This jaw carries a gripper finger and is moved by a wedge. Measure x from the gripper's axis with the jaw closed, and z upward from the finger face.

It slides outward 2.5 mm in a greased, hard-anodised T-slot, 12 mm wide from z = 3.5 to 9.5, with a 7.3 mm neck below. The slot guides out to x = 24.5. Two more jaws stand at 120°.

The wedge has a slot 6.3 mm wide and 2.6 mm deep, whose floor leans outward 33° from the axis and passes x = 2.6 at z = 5.5. Two hooks, 3.4 mm apart and up to 2.5 mm thick, close it. They pull with up to 154 N along the axis. A cap fills the centre up to z = 1.3 and x = 9. Its snap legs rise to z = 4.8 on both sides, 3.9 mm or more from the jaw's middle plane and within x = 9.2.

The finger uses two M2.5 screws with 4 mm centring sleeves at x = 13.1 and 21.1. It presses with up to 160 N, 20 mm below the face. We need 4,500 a year.

Tilt is the main load: 160 N × 26.5 mm about the middle of the guide. The ribs therefore run the jaw's full 14.8 mm along their undersides; the grooves for the hooks shorten their upper faces to 13.1 mm. They are drawn at their matched width, 11.95 mm: anodising narrows the 12 mm slot by about 0.03 mm, which leaves 0.02 mm of play. They are milled with stock left on, and are ground to suit each slot. Small undercuts beside the neck give the grinding wheel a run-out.

I mill the jaw from 16MnCr5 bar and case harden it, because guide and hook faces both slide under load.

A 6 mm wide nose reaches in above the cap, with its underside at z = 1.7, and ends 2.1 mm from the axis, where it still clears its neighbours. Its sloping head has 0.08 mm of play in the wedge's slot. Behind the head, two grooves leave a 3.2 mm web that passes between the hooks. A pull of 154 / sin 33° = 283 N on its 3.2 × 9.3 mm = 30 mm² gives 9.5 MPa. With the jaw open, the hooks pull 4.3 mm below the middle of the web's root, measured along the slope, and bending there adds 283 N × 4.3 mm / 46 mm³ = 26 MPa: about 36 MPa in all.

The sleeve seats are 2 mm deep, with the M2.5 threads beyond them. The lower corners of the head are chamfered to lead the wedge into line.

The model, in build123d:

```python
"""Base jaw."""

from math import cos, radians, sin, tan
from build123d import *

EDGE = 0.25  # chamfer on machined edges
OUTWARD = (Align.MIN, Align.CENTER)
SLOPE = 33  # of the wedge, from the axis
RATIO = tan(radians(SLOPE))
PROUD = 0.8  # how far the finger face stands out of the housing
SLOT_W = 12
LIP_Z, SLOT_H = 2.7, 6
GUIDE_PLAY = 0.05  # the coats leave 0.02; the ribs are ground to match the anodised slots
ROOM_DEPTH = 9.2
WEDGE_H = 4.5
WEDGE_Z = PROUD + ROOM_DEPTH - WEDGE_H
RAMP_R = 2.6  # the slots' floors at the small end
HEAD_SLOT_T = 2.6
HOOK_PLAY = 0.08  # of a jaw's head in its slot
JAW_IN, JAW_OUT, JAW_W = 9.7, 24.5, 7
RIB_W = SLOT_W - GUIDE_PLAY
RIB_Z = PROUD + LIP_Z + GUIDE_PLAY / 2
JAW_H = RIB_Z + SLOT_H - GUIDE_PLAY
UNDERCUT_W, UNDERCUT_DEPTH = 0.8, 0.25  # grinding relief under the ribs
FINGER_X, FINGER_PITCH, SLEEVE_D, SLEEVE_SINK_D = 13.1, 8, 4, 4.3  # seats for 4 mm centring sleeves
FINGER_XS = (FINGER_X, FINGER_X + FINGER_PITCH)
SLEEVE_DEPTH, FINGER_THREAD, FINGER_CORE_D, FINGER_THREAD_DEPTH, FINGER_DRILL_DEPTH = 2, 2.5, 2.05, 6.5, 7.8
NOSE_W, NOSE_Z, NOSE_TIP, NOSE_ROOT_R, FOOT_CHAMFER = 6, 1.7, 2.1, 0.4, 0.4
WEB_W, HOOK_GROOVE = 3.2, 2.6


def radial(angle, r=0, z=0):
    """The upright plane at radius r that faces outward; its y axis points up."""
    out = Vector(cos(radians(angle)), sin(radians(angle)), 0)
    return Plane(out * r + Vector(0, 0, z), x_dir=(-out.Y, out.X, 0), z_dir=out)


def ramp(angle, z=0):
    """The floor of a wedge slot: it faces the jaw, and its y axis climbs the slope."""
    upright = radial(angle, RAMP_R, z)
    return Plane(upright.origin, upright.x_dir, upright.z_dir * cos(radians(SLOPE)) - Vector(0, 0, sin(radians(SLOPE))))


def ramp_x(z, above=0):
    """Radius, at height z of a closed jaw, of the slope that lies `above` the slot's floor."""
    return RAMP_R + (z - WEDGE_Z) * RATIO + above / cos(radians(SLOPE))


def nose_front():
    """Corners (x, z) of the jaw's nose, from its back down the sloping head to its underside."""
    return [(ramp_x(JAW_H, HOOK_PLAY), JAW_H), (NOSE_TIP, (NOSE_TIP - ramp_x(0, HOOK_PLAY)) / RATIO),
            (NOSE_TIP, NOSE_Z + FOOT_CHAMFER), (NOSE_TIP + FOOT_CHAMFER, NOSE_Z)]


with BuildPart() as jaw:
    # Finger pad and neck
    with BuildSketch() as pad:
        with Locations((JAW_IN, 0)):
            Rectangle(JAW_OUT - JAW_IN, JAW_W, align=OUTWARD)
        chamfer(pad.vertices(), EDGE)
    extrude(amount=RIB_Z)
    chamfer(jaw.edges().group_by(Axis.Z)[0], EDGE)
    with Locations((JAW_IN, 0, NOSE_Z)):
        Box(EDGE, JAW_W, RIB_Z - NOSE_Z, align=(*OUTWARD, Align.MIN))

    # Guide ribs
    with BuildSketch(Plane.YZ.offset(JAW_IN)) as ribs:
        with Locations((0, (RIB_Z + JAW_H) / 2)):
            Rectangle(RIB_W, JAW_H - RIB_Z)
        chamfer(ribs.vertices(), EDGE)
        with Locations(*[(side * (JAW_W + UNDERCUT_W) / 2, RIB_Z) for side in (-1, 1)]):
            Rectangle(UNDERCUT_W, 2 * UNDERCUT_DEPTH, mode=Mode.SUBTRACT)
    extrude(amount=JAW_OUT - JAW_IN)

    # Nose: it runs above the cap, and its sloping head lies in the wedge
    with BuildSketch(Plane.XZ):
        Polygon((JAW_IN, NOSE_Z), (JAW_IN, JAW_H), *nose_front(), align=None)
    extrude(amount=NOSE_W / 2, both=True)
    with BuildSketch(Plane.XY.offset(NOSE_Z)):
        with Locations((JAW_IN - NOSE_ROOT_R, 0)):
            Rectangle(NOSE_ROOT_R, NOSE_W + 2 * NOSE_ROOT_R, align=OUTWARD)
            with GridLocations(0, NOSE_W + 2 * NOSE_ROOT_R, 1, 2):
                Circle(NOSE_ROOT_R, mode=Mode.SUBTRACT)
    extrude(amount=JAW_H - NOSE_Z)

    # Sloping grooves for the wedge's hooks
    with BuildSketch(ramp(0, WEDGE_Z).offset(HEAD_SLOT_T)):
        Rectangle(SLOT_W, 2 * JAW_H)
        Rectangle(WEB_W, 2 * JAW_H, mode=Mode.SUBTRACT)
    extrude(amount=HOOK_GROOVE, mode=Mode.SUBTRACT)

    # Lead-in at the head's foot, which turns the wedge into line
    with BuildSketch(Plane.YZ):
        with GridLocations(NOSE_W, 0, 2, 1), Locations((0, NOSE_Z)):
            RegularPolygon(FOOT_CHAMFER, 4)
    extrude(amount=ramp_x(NOSE_Z, HEAD_SLOT_T + HOOK_GROOVE / 2), mode=Mode.SUBTRACT)

    # Finger screws with their sleeve seats
    with Locations(*[Pos(x, 0, 0) * Rot(180, 0, 0) for x in FINGER_XS]):
        CounterSinkHole(SLEEVE_D / 2, SLEEVE_SINK_D / 2, SLEEVE_DEPTH, 90)
        CounterBoreHole(FINGER_CORE_D / 2, FINGER_THREAD / 2, FINGER_THREAD_DEPTH, FINGER_DRILL_DEPTH)

result = jaw.part
```
